- A vacuum gauge needs a guard in its inlet against particles and vapour flying along the axis.
- It lies in a bore of 10 mm, against a shoulder whose opening is 9 mm.
- A retaining ring holds it from the port side. Ring face and shoulder are 0.55 mm apart.
- Behind it, 11 mm beyond the shoulder, starts the gas tube to the sensor: 3 mm bore, on the same axis.
- Gas must pass with at least the tube's own area, 7.1 mm².
- It must come out by hand for cleaning, and go back either way up.
- Clean vacuum, baked at 110 °C; no load beyond gas rushing in at venting.
- Quantity: 10,000 a year.

A flat disc with holes does the job and can't be fitted upside down. It is 316L, for clean vacuum and repeated cleaning, and one stroke of a compound die makes holes and outline together.

At 9.9 mm across, it drops freely into the 10 mm bore and still laps the shoulder by 0.45 mm. At 0.5 mm thick, it leaves 0.05 mm of play under the ring.

Six 1.6 mm holes on a 6 mm circle open 12.1 mm². The retaining ring's two lugs can cover two of them; the other four still open 8.0 mm², more than the tube's 7.1. The holes leave a closed middle 4.4 mm across, which covers the 3 mm tube along the axis. Rays tilted by a few degrees can still enter it.

The narrowest web, from hole to rim, is 1.15 mm. That is over twice the thickness, so the die can punch it cleanly.

The model, in CadQuery:

```python
"""Baffle."""

import cadquery as cq

PLAY = 0.1
BAFFLE_SEAT, BAFFLE_T, BAFFLE_HOLE, BAFFLE_CIRCLE, BAFFLE_HOLES = 10, 0.5, 1.6, 6, 6
BAFFLE_D = BAFFLE_SEAT - PLAY

result = (
    cq.Workplane("XY")
    .circle(BAFFLE_D / 2)
    .polarArray(BAFFLE_CIRCLE / 2, 0, 360, BAFFLE_HOLES)
    .circle(BAFFLE_HOLE / 2)
    .extrude(BAFFLE_T)
)
```
